Where a cable bundle about 20 mm thick leaves the straight run along a robot's arm and starts its loop across a joint, it has to be tied down. The part lies on a flat milled face and is clamped by two M5 hexagon standoffs, 50 mm apart, which also carry a cover. Measured from the middle of the line between them, the tie must sit 66 mm toward the joint, on the centre line. The arm's surface falls away from the flat at the latest 51 mm out, and lies at least 3.5 mm lower under the tie. Allow for a 50 N pull away from the arm as the loop whips. Each robot has two of these places, which makes 6,000 parts a year, used in factory air.

The tie point lies in the plane of the clamping face, so a flat plate does the job without a bend. I laser-cut it from 4 mm S235 and zinc it.

The body is 44 × 66 mm, which leaves 8 mm from the centre of each 5.5 mm hole to the plate's side. From it a tongue 16 mm wide runs out to 76 mm, 10 mm past the tie. There the arm has dropped away, so the tie passes behind the tongue without a slot.

The 50 N pull acts 32 mm from the tongue's root. The root's section modulus is 16 × 4² / 6 = 43 mm³, so the stress is 1,600 / 43 = 37 MPa, far below the yield of S235. The tongue's root corners have a 4 mm radius, and its free corners 3 mm, to spare the cables.

The model, in build123d:

```python
"""Arm tie plate."""

import math
from collections import namedtuple
from build123d import *

LEAD_IN, GLAND_LEAD, GLAND_SLOPE = 0.5, 1.5, math.tan(math.radians(30))  # chamfer on the mouths of seats; the longer one where an O-ring slides in
DRILL_POINT = 140
PITCH = {3: 0.5, 4: 0.7, 5: 0.8, 6: 1, 8: 1.25, 10: 1.5, 12: 1.75, 20: 1.5}
CLEARANCE = {3: 3.4, 4: 4.5, 5: 5.5, 6: 6.6, 8: 9, 10: 11}  # ISO 273 medium
AXES = {"+X": ((1, 0, 0), (0, 1, 0)), "-X": ((-1, 0, 0), (0, 1, 0)), "+Y": ((0, 1, 0), (1, 0, 0)), "-Y": ((0, -1, 0), (1, 0, 0)), "+Z": ((0, 0, 1), (1, 0, 0)), "-Z": ((0, 0, -1), (1, 0, 0))}
CUT = Mode.SUBTRACT
Cut = namedtuple("Cut", "kind at d depth through cored gland", defaults=(False, 0, False))  # a round cut: drill, tap, ream, sink, cone, bore, seat, groove, or all round a spigot or hub (moat); Z of "at" points out of the metal
Pocket = namedtuple("Pocket", "out floor depth outline cutter")  # a milled face or recess
Sheet = namedtuple("Sheet", "thickness outline holes windows bends", defaults=((), ()))  # the flat; what lies left of a bend line folds


def spot(axis, level, u=0, v=0):
    """The point at that level of an axis; u and v run along the other two, in the order X, Y, Z."""
    return Vector({"X": (level, u, v), "Y": (u, level, v), "Z": (u, v, level)}[axis[-1]])


def point(place, x=0, y=0, z=0):
    return (place * Pos(x, y, z)).position


def way(place, x=0, y=0, z=1):
    return (point(place, x, y, z) - place.position).normalized()


def both(half):
    """Half an outline or hole pattern, (u, v) or (u, v, corner radius), and its mirror image about v = 0."""
    return [*half, *((p[0], -p[1], *p[2:]) for p in half[::-1] if p[1])]


def corners(outline):
    """Each corner of an outline as one point, or as the start, middle and end of its radius."""
    found = []
    for before, (u, v, *r), after in zip(outline[-1:] + outline[:-1], outline, outline[1:] + outline[:1]):
        p = Vector(u, v)
        a, b = ((Vector(*q[:2]) - p).normalized() for q in (before, after))
        half = math.radians(a.get_angle(b)) / 2
        arc = [p + a * (r[0] / math.tan(half)), p + (a + b).normalized() * (r[0] / math.sin(half) - r[0]), p + b * (r[0] / math.tan(half))] if any(r) else [p]
        found.append([(q.X, q.Y) for q in arc])
    return found


def sketch(axis, level, outline):
    runs = [[spot(axis, level, *p) for p in corner] for corner in corners(outline)]
    edges = []
    for run, following in zip(runs, runs[1:] + runs[:1]):
        edges += [Edge.make_three_point_arc(*run)] if len(run) == 3 else []
        edges += [Edge.make_line(run[-1], following[0])] if (run[-1] - following[0]).length > 1e-6 else []
    return Face(Wire(edges))


def spun(points):
    return Solid.revolve(Face(Wire.make_polygon([(r, 0, z) for r, z in points])), 360, Axis.Z)


def drill_size(cut):
    """Diameter and full depth of the drill that opens a hole."""
    if cut.kind == "tap":
        return round(cut.d - PITCH[cut.d] + 0.01, 1), cut.depth + 2 * PITCH[cut.d]
    return (round(cut.d - (0.2 if cut.d < 13 else 0.5), 1), cut.depth + 1) if cut.kind == "ream" else (cut.d, cut.depth)


def cutter(cut):
    if isinstance(cut, Pocket):
        return Solid.extrude(sketch(cut.out, cut.floor, cut.outline), Vector(AXES[cut.out][0]) * (cut.depth + 0.5))
    r = cut.d / 2
    if cut.kind == "spigot":
        return cut.at * spun([(r - LEAD_IN, 0), (cut.cored / 2, 0), (cut.cored / 2, -cut.depth), (r, -cut.depth), (r, -LEAD_IN)])
    if cut.kind == "moat":
        return cut.at * spun([(r, 0), (cut.cored / 2, 0), (cut.cored / 2, -cut.depth), (r, -cut.depth)])
    wall = [(r, 0), (r, -cut.depth), (0, -cut.depth)]
    if cut.kind == "cone":
        wall = [(r, 0), (0, -r)]
    elif cut.kind == "seat":
        wall = ([(r + GLAND_LEAD * GLAND_SLOPE, 0), (r, -GLAND_LEAD)] if cut.gland else [(r + LEAD_IN, 0), (r, -LEAD_IN)]) + wall[1:]
    elif cut.kind in ("drill", "tap", "ream") and not cut.through:
        d, depth = drill_size(cut)
        wall = wall[:2] + [(d / 2, -cut.depth), (d / 2, -depth)] * (d < cut.d) + [(0, -depth - d / 2 / math.tan(math.radians(DRILL_POINT / 2)))]
    return cut.at * spun([(0, 0), *wall])


def machined(cuts):
    """Takes off the milled faces, then the bores, then the holes."""
    for pocket in (c for c in cuts if isinstance(c, Pocket)):
        add(cutter(pocket), mode=CUT)
    for kinds in (("bore", "spigot", "moat"), ("seat",), ("sink", "cone", "groove"), ("drill", "tap", "ream")):
        if tools := [cutter(c) for c in cuts if isinstance(c, Cut) and c.kind in kinds]:
            add(tools, mode=CUT)


def bend_allowance(sheet, angle=90):
    return math.radians(abs(angle)) * sheet.thickness * 1.38  # inner radius of one thickness, k = 0.38


def folded(sheet):
    """Cuts the flat and bends it."""
    t, far = sheet.thickness, 1000
    piece = Solid.extrude(sketch("Z", 0, sheet.outline), (0, 0, t))
    piece = piece.cut(*(Pos(u, v) * Solid.make_cylinder(d / 2, t) for u, v, d in sheet.holes), *(Solid.extrude(sketch("Z", 0, w), (0, 0, t)) for w in sheet.windows))
    flanges = []
    for a, b, angle in sheet.bends:
        line, width = Location(Plane(a, Vector(b) - Vector(a), (0, 0, 1))), bend_allowance(sheet, angle)
        past = [line * Pos(-1, y, -t) * Solid.make_box(math.dist(a, b) + 2, far, 3 * t) for y in (-width / 2, width / 2)]
        hinge = Axis(point(line, 0, -width / 2, 2 * t if angle > 0 else -t), way(line, math.copysign(1, angle), 0, 0))
        flanges += [s.translate(way(line, 0, -1, 0) * width).rotate(hinge, abs(angle)) for s in (piece & past[1]).solids()]
        piece = piece.cut(past[0])
        ends = [f for f in piece.faces() if all(abs(point(line.inverse(), *v).Y + width / 2) < 1e-4 for v in f.vertices())]
        flanges += [Solid.revolve(f, abs(angle), hinge) for f in ends]
    add([*piece.solids(), *flanges])


BRACKET_THICK, TONGUE = 4, 16  # cable brackets, and the width of the tongues that ties go round
TIE_PLATE_HOLES = 25  # each side of a tie plate's middle
TIE_PLATE_LONG = 76
TIE_PLATE = Sheet(BRACKET_THICK, both([(TIE_PLATE_LONG, TONGUE / 2, 3), (34, TONGUE / 2, 4), (34, 33, 4), (-10, 33, 4)]), [(0, v, CLEARANCE[5]) for v in (-TIE_PLATE_HOLES, TIE_PLATE_HOLES)])
sheet = TIE_PLATE
cuts = ()

with BuildPart() as part:
    folded(sheet)
    machined(cuts)

result = part.part
```
